If the lift of a wafer robot runs too far down, its carriage must land on a rubber buffer. This part holds the buffer at the right height. Heights are from the top of the frame's bottom plate.
- Bottom plate: a 4.5 mm hole on the stop's axis, recessed from below so that 7 mm of plate remains under an M4 x 12 screw's head.
- Buffer (bought): 15 mm across, 8 mm high, with an M4 stud 6 mm long.
- Carriage: the lower edge of an 8 mm plate, its middle 2 mm off the stop's axis. In normal use it comes down to height 38. It must touch the buffer 1 mm lower.
- Load: an estimated 1.6 kN downwards in a crash.
- A circuit board's corner is 9.4 mm from the axis.
- Clean room, 15 to 35 °C; 300 a year.

The height follows from the landing point: 38 - 1 - 8 = 29 mm. What remains is a short column that won't yield or lean.

I turn it from 6061-T6 bar at 15 mm, the buffer's own diameter, so the buffer's plate is backed right to its rim. That leaves 1.9 mm to the circuit board.

Its end faces, with their edges broken, have 146 mm² of contact. The crash gives 1,600 / 146 = 11 MPa there. The carriage plate lands 2 mm off centre, which about doubles this at one edge. The alloy bears that easily.

One hole is drilled right through and tapped M4 from both ends, 7.5 mm deep. The buffer's 6 mm stud and the 5 mm of screw that come through the plate both fit without meeting. The part is tumbled.

The part in CadQuery (millimetres):

```python
"""Lower stop pillar."""

import cadquery as cq

UNC4, UNF_QUARTER, G_QUARTER = 2.845, 6.35, 13.157  # 4-40 UNC, 1/4-28 UNF and G1/4
PITCH = {2: 0.4, 2.5: 0.45, UNC4: 0.635, 3: 0.5, 4: 0.7, 5: 0.8, 6: 1, UNF_QUARTER: 0.907, G_QUARTER: 1.337}
EDGE = 0.3  # broken edge and lead-in of turned pieces
BASE_T = 14
LIFT_STROKE, LIFT_OVERRUN = 178, 1  # the controller's travel, and the way past it to each buffer
PLATE_Z = 52
BUFFER_D = 15
BUFFER_H = 8
STOP_THREAD_L = 7.5
LIFT_RANGE = (-LIFT_OVERRUN, LIFT_STROKE + LIFT_OVERRUN)
LOWER_STOP_TOP = PLATE_Z + LIFT_RANGE[0] - BUFFER_H


def core_d(m):
    return round(20 * (m - PITCH[m])) / 20 if m < 4 else round(m - PITCH[m], 1)


height = LOWER_STOP_TOP - BASE_T

stop = (
    cq.Workplane("XY")
    .circle(BUFFER_D / 2)
    .extrude(height)
    .faces(">Z").workplane().hole(core_d(4))
    .faces(">Z").workplane().hole(4, STOP_THREAD_L)
    .faces("<Z").workplane().hole(4, STOP_THREAD_L)
    .faces("<Z or >Z").edges().chamfer(EDGE)
)

result = stop
```
